- First link of a trumpet's leadpipe, which is a chain of short pieces that recall cartridge cases. It is seen, and should be bright brass.
- Datum: its rear face, toward the player.
- Behind it, a receiver tube 12.4 mm outside with an 8.7 mm bore goes 3 mm into it.
- In front, the next link's rear face lies at 26 mm. That link has a socket 12.5 mm across and 3 mm deep, and its airway starts at 9.1 mm.
- The airway must widen steadily, without pockets.
- Airtight at 0.2 bar; 50 N of lip pressure passes along it.
- The joints are permanent. Moist breath inside, hands outside.
- 20 a year.

Cartridge brass, C260, suits the look and is usual in leadpipes, but moist breath slowly leaches its zinc, so the bore should be swabbed dry after playing and washed out now and then. The outside is left bare here, so hands will dull it, and it needs a polish now and then to stay bright. The link is turned and bored from one end to the other, 29 mm long including the 3 mm that enters the next socket.

At the rear a 12.5 mm socket, 3 mm deep, takes the receiver's end with 0.1 mm for solder. A band 13.6 mm across and 3.6 mm long surrounds it. The band leaves 0.55 mm of wall over the socket and gives the piece its cartridge look. The body is 12.4 mm, to fit the next link, and its front edge is chamfered to enter easily.

The airway starts at 8.7 mm, stays parallel for 6 mm and then tapers to 9.1 mm, so it meets both neighbours without a step. At this length a boring bar reaches only about three diameters.

CAD program (FreeCAD, mm):

```python
"""Leadpipe shell 1. Its band takes the end of the piece before it; the last one has a second band and goes into the main slide's tube."""

import FreeCAD as App
import Part
from FreeCAD import Vector

TUBE_D = 12.7
LAP = 3
EDGE = 0.2  # broken edge
SHELL_D = 12.4
SHELL_SEAT = 12.5
BAND_D = 13.6
BAND_L = 3.6
SHELL_LENGTHS = (26, 33, 33, 33, 33, 27)
SHELL_BORES = (8.7, 9.1, 9.6, 10.1, 10.6, 11, 11.4)  # the shells are the tapered airway
SHELL_LAND = 6  # parallel at the small end of each taper


def half_section(*corners):
    """Half the section of a turned piece. A corner is (diameter, z)."""
    points = [Vector(d / 2, 0, z) for d, z in corners]
    return Part.Face(Part.makePolygon(points + points[:1]))


def band(z):
    """Corners of the band at a joint of the leadpipe."""
    return (BAND_D - 0.5, z), (BAND_D, z + 0.25), (BAND_D, z + BAND_L - 0.25), (BAND_D - 0.5, z + BAND_L)


n = 1

length, small, large = SHELL_LENGTHS[n - 1], SHELL_BORES[n - 1], SHELL_BORES[n]
d, tail = SHELL_D, []
if n == len(SHELL_LENGTHS):
    d = TUBE_D
    tail = [(SHELL_D, length - BAND_L - 0.35), *band(length - BAND_L), (d, length)]
shell = half_section(
    (SHELL_SEAT, 0), *band(0), (SHELL_D, BAND_L), *tail, (d, length + LAP - EDGE), (d - 2 * EDGE, length + LAP),
    (large, length + LAP), (small, LAP + SHELL_LAND), (small, LAP), (SHELL_SEAT, LAP),
).revolve(Vector(0, 0, 0), Vector(0, 0, 1), 360)

result = shell
Part.show(result)
```
